The head of a lifting arm has two upright steel cheeks, 19 mm thick, painted after fabrication. A light sheet cover of a few kilograms can be hung on each, and needs two solid points to hold it.
- The part sits permanently on the cheek's flat outer face.
- The cover is held by a loose pin that needs an 8 mm hole. The hole runs level and parallel to the cheek, its axis 15 mm off the face.
- Keep within 35 mm of the face and 50 mm of height.
- The load is the cover's weight and the odd knock.
- Four per machine, 320 a year.

Nothing here needs more than a piece of bar. I saw 25.4 mm square S235 into 40 mm lengths and drill each in a jig. S235 welds to the cheek without preparation and takes the same paint.

The 8 mm hole crosses the block at mid-length, 15 mm from the welded face. That leaves 6.4 mm of steel outside the hole and 11 mm between it and the cheek, so the weld stays well away from the pin. The 40 mm length gives two long weld runs, ample for a cover of a few kilograms.

The block is the same either way up, so one piece fits both cheeks. Only the face 15 mm from the hole must go against the cheek.

The model, in FreeCAD:

```python
"""Cover pad."""

import FreeCAD as App
import Part
from FreeCAD import Vector

BACK = Vector(-1, 0, 0)

p = Part.makeBox(25.4, 25.4, 40, Vector(-12.7, 0, -20))
p = p.cut(Part.makeCylinder(8 / 2, 25.4, Vector(12.7, 15, 0), BACK))

result = p
Part.show(result)
```
